Four times on every trolley, a round steel tube ends in a folding joint. This part closes the tube and gives the joint something flat to turn against.

The tube is 19 mm outside and stops 10 mm beyond the centre of an M6 bolt, which crosses its axis squarely. The bolt goes through cap and tube together. Washers of 12 mm, or a 10 mm bush, bear on the cap on both sides. Their faces are fixed at 14 mm from the tube's axis.

The bolt pulls or pushes across the tube with up to 320 N. The joint turns by hand through at most 80 degrees, a few times a week, in rain and grit. The cap must stay on the tube before the bolt is in. At 3,000 trolleys that is 12,000 caps a year.

A washer on a bare round tube would touch it along a line. At 12,000 a year a moulded cap is the simple way to give it a flat seat. I use nylon with 30 percent glass, which stays stiff under the bolt's clamping.

The cap is 25 mm across, a wall of about 3 mm. A boss on each side, 15 mm wide at its face, ends 14 mm from the axis and covers the 12 mm washer.

The socket is 18.81 mm, so it grips the 19 mm tube by 0.19 mm. It is straight only from the tube's end to 6 mm behind the bolt. From there it opens to 19.4 mm at the mouth, which starts the tube and lets the core out.

The skirt reaches 18 mm behind the bolt. A 3 mm floor with a rounded rim closes the end. The bolt's hole is 6.2 mm.

The model, in build123d:

```python
"""Tube end."""

from math import radians, tan
from build123d import *

SIDE_D = 19
PIVOT_HOLE, PIVOT_END, END_BOSS, END_SKIRT = 6.2, 10, 14, 18
CAP_PRESS = {16: 0.18, 19: 0.19}  # interference of moulded caps, by their tube's size
SIDES = (1, -1)


def outline(corners):
    """A polygon; a third number rounds that corner."""
    with BuildSketch() as sketch:
        Polygon(*[corner[:2] for corner in corners], align=None)
        for x, y, *radius in corners:
            if radius:
                fillet(sketch.vertices().sort_by_distance((x, y, 0))[0], radius[0])
    face = sketch.face()
    return Sketch([face if face.normal_at().Z > 0 else -face])


def peg(d, z0, z1, draft=0):
    """A round boss or hole of diameter d at z0; a negative draft widens it toward z1."""
    base = Plane((0, 0, z0), z_dir=(0, 0, z1 - z0))
    if not draft:
        return Solid.make_cylinder(d / 2, abs(z1 - z0), base)
    return Solid.make_cone(d / 2, d / 2 - abs(z1 - z0) * tan(radians(draft)), abs(z1 - z0), base)


def turned(profile):
    """A body of revolution about z from corners (radius, z)."""
    with BuildPart() as body:
        revolve(Plane.XZ * outline(profile), Axis.Z)
    return body.solid()


def end_socket(d):
    """Straight where it grips the tube round the bolt, and opening toward its mouth."""
    r = (d - CAP_PRESS[d]) / 2
    return turned([(0, PIVOT_END), (r, PIVOT_END), (r, -6), (r + 0.3, -END_SKIRT), (0, -END_SKIRT)]).rotate(Axis.Y, 90)


d = SIDE_D

outer = d / 2 + 3
with BuildPart() as cap:
    add(turned([(0, -END_SKIRT), (outer, -END_SKIRT, 1), (outer, PIVOT_END + 3, 6), (0, PIVOT_END + 3)]).rotate(Axis.Y, 90))
    for side in SIDES:
        add(peg(16, 0, side * END_BOSS, 2))
    add(end_socket(d), mode=Mode.SUBTRACT)
    add(peg(PIVOT_HOLE, -END_BOSS, END_BOSS), mode=Mode.SUBTRACT)

result = cap.part
```
